- Left half of the cover over a robot's turret; keeps fingers from the drive and lets users see it. Datum: turning axis, middle plane, deck top.
- The other half meets it at the middle plane.
- Reducer: 62 mm square flange, axis 93 ahead, 96 up. Motor: 60 square on a 68 wide bracket, 15.5 behind, 47 up. Both end 177 out from the middle; pulleys and belt continue outward, within 30 and 16.5 mm of those axes.
- A belt cover is glued on from 180 out, inside radii 34.5 and 21.5 about the axes. Both must come off together sideways, belt in place.
- M4 threads: 94 ahead, 10 up, 79 out; and 27.5 behind, 75 up, 177 out. The second shifts 2 mm fore and aft.
- Side plate: 135 to 17 ahead, 142 high, outer face 79 out. A sensor in it, 49 ahead and 96 up, reaches 93.5 out.
- The arm sweeps the front and top, within 60 and 42 of the middle. A fixed post and its rod's end stand up through the top, 62 to 20 ahead, within 35 of the middle.
- 300 yearly.

A deep, see-through shell in this number suits moulding in smoked polycarbonate. The mould opens sideways, the same way the cover comes off, so one direction serves both.

The wall is 3 mm, or 2.5 mm around the front screw's well and 2 mm in the lip round the motor's pulley, and leans 1° for release. Hollow corners outside are rounded to 1.5 mm, or 0.75 mm at the well's floor, with matching radii behind them to keep the wall even. The arm's opening reaches 80 mm from the middle in front and 50 mm on top. Its edges lean 3°, so the mould halves can close on each other there.

An open tunnel joins the reducer's housing to the motor's and ends in a lip 5 mm high, over which the belt cover is glued. The lip's inside clears the belt by 1.5 mm, so the pair slides off over the pulleys. The front screw sits in a well that reaches in to the side plate. The rear hole is a slot, to follow the motor. The housing leaves room for the same shift: its rear wall stands 40.5 mm behind the motor's axis, and at the full 2 mm back the bracket's edge clears the rounded corner inside it by 0.5 mm. With the wall 1.5 mm further in, the edge would foul that corner beyond 1 mm. A lip 3 mm thick would leave the motor's pulley only 0.1 mm at the full 2 mm; thinned from inside to 2 mm, it leaves 1 mm and still fits inside the belt cover. The other half houses a like motor and must meet this one flush, so its designer is asked for the same: the rear wall 1.5 mm back, and 1 mm off the lip's inside round the motor. Gaps of 0.4 mm at the deck and 0.8 mm at the seam, half of it on each side, keep the edges from rubbing.

The part in FreeCAD (millimetres):

```python
"""Near turret cover."""

import FreeCAD as App
import Part
from FreeCAD import Vector
from math import atan2, cos, degrees, hypot, radians, sin, sqrt, tan

NEAR, FAR = -1, 1  # the shoulder drive lies on -Y, the forearm drive on +Y
CLEAR = {2.5: 2.9, 3: 3.4, 4: 4.5, 5: 5.5, 6: 6.6}


def polar(radius, angle, centre=(0, 0)):
    return centre[0] + radius * cos(radians(angle)), centre[1] + radius * sin(radians(angle))


SHOULDER = (-93, 96)
WING_Y = 185
CHEEK_Y = 63
CHEEK_T = 16
CHEEK_OUT = CHEEK_Y + CHEEK_T
COVER_SCREW = (-94, 10)
MOTOR_X = 15.5
MOTOR_Z = {NEAR: 47, FAR: 107}
REDUCER_L = 98
DRIVE_Y = CHEEK_OUT + REDUCER_L
BRACKET_TRAVEL = 4
BRACKET_COVER_SCREW = (12, 28)
WALL, COVER_GAP, COVER_EDGE_R = 3, 0.4, 4
DRAFT, SHUT_OFF = 1, 3  # the walls lean for the mould, and the arm slot's edges more, where its halves shut on each other
ROOT_R = WALL / 2  # the hollow corners between the blocks are round
WELL_R, WELL_WALL = 4.8, 2.5  # the front screw's well
COVER_START = -10  # the blocks begin beyond the seam
COVER_Y = DRIVE_Y + WALL
COVER_BLOCKS = {"body": (-141, -10, -20, 133, 5, 5, 90), "hood": (-139, 10, 100, 156, 30, 5, 88),
                "reducer": (-133, -54, 57, 135, 7, 7, COVER_Y), "motor": (-26, 56, -20, 143.5, 6, 6, COVER_Y),  # clears the bracket at its furthest back
                "plinth": (-29, 57.5, -20, 21, 6, 6, WING_Y)}
DRUM_R, DRUM_TOPS = 105, ((-70, 0, 129), (-20, 120, 136))
ARM_SLOTS = ((-200, -121.5, -40, 200, 80), (-190, -18, 120, 190, 50))  # x0, x1, z0, z1, y
GUARD_R, GUARD_H, GUARD_WALL = (37, 24), 24, 2.5
LIP_R = [r - GUARD_WALL - 0.05 for r in GUARD_R]
LIP_WALL = 2  # round the motor's pulley, which moves with the bracket


def slab(wire, y0, y1):
    """A side outline (x, z) from y0 to y1."""
    return Part.Face(wire.translated(Vector(0, y0, 0))).extrude(Vector(0, y1 - y0, 0))


def box(x0, x1, y0, y1, z0, z1):
    return Part.makeBox(x1 - x0, abs(y1 - y0), z1 - z0, Vector(x0, min(y0, y1), z0))


def outline(points):
    """A right-angled side outline; the third number rounds that corner."""
    corners = []
    for i, (x, z, r) in enumerate(points):
        corner = Vector(x, 0, z)
        last, following = points[i - 1], points[(i + 1) % len(points)]
        u = (Vector(last[0], 0, last[1]) - corner).normalize()
        v = (Vector(following[0], 0, following[1]) - corner).normalize()
        corners.append((corner + u * r, corner + (u + v) * (r * (1 - sqrt(0.5))), corner + v * r))
    edges = []
    for i, (start, middle, end) in enumerate(corners):
        edges.append(Part.LineSegment(corners[i - 1][2], start).toShape())
        if points[i][2]:
            edges.append(Part.Arc(start, middle, end).toShape())
    return Part.Wire(edges)


def rect(x0, x1, z0, z1, r=0):
    return outline([(x0, z0, r), (x1, z0, r), (x1, z1, r), (x0, z1, r)])


def disc(r, centre=(0, 0)):
    return Part.Wire(Part.makeCircle(r, Vector(centre[0], 0, centre[1]), Vector(0, 1, 0)))


def tangent(a, ra, b, rb, way):
    """Where the common tangent touches the circles at a and b, on the left (1) or right (-1) of the line from a to b."""
    span = hypot(b[0] - a[0], b[1] - a[1])
    angle = degrees(atan2(b[1] - a[1], b[0] - a[0]) + way * atan2((span**2 - (ra - rb) ** 2) ** 0.5, ra - rb))
    return polar(ra, angle, a), polar(rb, angle, b)


def teardrop(a, ra, b, rb):
    (p, q), (t, u) = tangent(a, ra, b, rb, 1), tangent(a, ra, b, rb, -1)
    angle = degrees(atan2(b[1] - a[1], b[0] - a[0]))
    back, front = polar(-ra, angle, a), polar(rb, angle, b)
    p, q, t, u, back, front = [Vector(x, 0, z) for x, z in (p, q, t, u, back, front)]
    return Part.Wire([
        Part.Arc(p, back, t).toShape(),
        Part.LineSegment(t, u).toShape(),
        Part.Arc(u, front, q).toShape(),
        Part.LineSegment(q, p).toShape(),
    ])


def slot(centre, length, d, angle=0):
    return teardrop(polar(-length / 2, angle, centre), d / 2, polar(length / 2, angle, centre), d / 2)


def drafted(profile, more, y0, y1, draft=DRAFT):
    """A side outline, grown by more at y0, that shrinks by the draft on its way to y1."""
    less = more - abs(y1 - y0) * tan(radians(draft))
    start = profile(more).translated(Vector(0, y0, 0))
    end = profile(less).translated(Vector(0, y1, 0))
    return Part.makeLoft([start, end], True, True)


def round_belt(s, radii, more=0):
    return teardrop(SHOULDER, radii[0] + more, (MOTOR_X, MOTOR_Z[s]), radii[1] + more)


def bracket_cover_screw(s):
    return MOTOR_X + BRACKET_COVER_SCREW[0], MOTOR_Z[s] + BRACKET_COVER_SCREW[1]


COVER_SLOPE = tan(radians(DRAFT))


def cover_block(name, s):
    x0, x1, z0, z1, nose, r, y = COVER_BLOCKS[name]

    def profile(g):
        return outline([(x0 - g, z0 - g, r + g), (x1 + g, z0 - g, r + g), (x1 + g, z1 + g, r + g), (x0 - g, z1 + g, nose + g)])

    end = s * (y + ROOT_R)
    block = drafted(profile, COVER_SLOPE * (y - COVER_START) + ROOT_R, s * COVER_START, end)
    return block.makeFillet(COVER_EDGE_R + ROOT_R, [e for e in block.Edges if abs(e.CenterOfMass.y - end) < 0.001])


def cover_drum(s, x0, x1, top):
    # the cylinder's seam lies on +Y, outside the cover
    drum = Part.makeCylinder(DRUM_R + ROOT_R, 230, Vector(0, 0, -30)).rotated(Vector(0, 0, 0), Vector(0, 0, 1), -s * 90)
    low, high = [top + ROOT_R - s * COVER_SLOPE * (y - s * COVER_Y) for y in (-200, 200)]
    above = Part.makePolygon([Vector(-200, -200, low), Vector(-200, 200, high), Vector(-200, 200, 300),
                              Vector(-200, -200, 300), Vector(-200, -200, low)])
    drum = drum.cut(Part.Face(above).extrude(Vector(400, 0, 0)))
    drum = drum.makeFillet(COVER_EDGE_R + ROOT_R, [e for e in drum.Edges if e.CenterOfMass.z > 100])
    return drum.common(box(x0, x1, s * COVER_START, s * COVER_Y, -40, 200))


def cover_hull(s):
    """The blocks of one half of the turret's cover, each a root's radius too large; the mould opens along Y."""
    parts = [cover_block(name, s) for name in COVER_BLOCKS]
    parts.append(drafted(lambda more: round_belt(s, LIP_R, more), COVER_SLOPE * (COVER_Y - COVER_START) + ROOT_R,
                         s * COVER_START, s * (COVER_Y + GUARD_H)))
    parts += [cover_drum(s, x0, x1, top) for x0, x1, top in DRUM_TOPS]
    hull = parts[0]
    for part in parts[1:]:
        hull = hull.fuse(part).removeSplitter()
    return hull.Solids[0]


def cover_form(hull, inset):
    """All that the half encloses, or the room inside it: taking the hull back rounds each hollow corner, and leaves the wall even."""
    return Part.makeSolid(hull.makeOffsetShape(-ROOT_R - inset, 0.0001, True))


def well_rim(shape, y):
    """The well's round edge at y."""
    centre = Vector(COVER_SCREW[0], y, COVER_SCREW[1])
    return [e for e in shape.Edges if e.CenterOfMass.distanceToPoint(centre) < 0.01]


def cover_outside(hull, s):
    outside = cover_form(hull, 0)
    outside = outside.cut(slab(round_belt(s, GUARD_R), s * WING_Y, s * (COVER_Y + GUARD_H)))
    outside = outside.cut(drafted(lambda more: disc(WELL_R + more, COVER_SCREW), 0, s * 91, s * (CHEEK_OUT + WALL)))
    return outside.makeFillet(ROOT_R / 2, well_rim(outside, s * (CHEEK_OUT + WALL)))


def cover_room(hull, s):
    room = cover_form(hull, WALL)
    room = room.cut(drafted(lambda more: disc(WELL_R + WELL_WALL + more, COVER_SCREW), 0, s * 88, s * CHEEK_OUT))
    return room.makeFillet(ROOT_R, well_rim(room, s * (COVER_BLOCKS["body"][-1] - WALL)))


def cover_openings(s):
    """The arm's slot, the screws' holes and the motor pulley's room in the lip."""
    openings = []
    for x0, x1, z0, z1, y in ARM_SLOTS:
        openings.append(drafted(lambda g: rect(x0 - g, x1 + g, z0 - g, z1 + g), tan(radians(SHUT_OFF)) * y, 0, s * y, SHUT_OFF))
    openings.append(slab(slot(bracket_cover_screw(s), BRACKET_TRAVEL, CLEAR[4]), s * COVER_Y, s * DRIVE_Y))
    openings.append(slab(disc(CLEAR[4] / 2, COVER_SCREW), s * (CHEEK_OUT + WALL), s * CHEEK_OUT))
    openings.append(drafted(lambda more: disc(LIP_R[1] - LIP_WALL + more, (MOTOR_X, MOTOR_Z[s])), 0,
                            s * DRIVE_Y, s * (COVER_Y + GUARD_H)))
    return openings


s = NEAR

hull = cover_hull(s)
cover = cover_outside(hull, s).cut(cover_room(hull, s))
for opening in cover_openings(s):
    cover = cover.cut(opening)
cover = cover.cut(box(-200, 200, s * COVER_START, s * COVER_GAP, -40, 200))
cover = cover.cut(box(-200, 200, -200, 200, -40, COVER_GAP))

result = cover
Part.show(result)
```
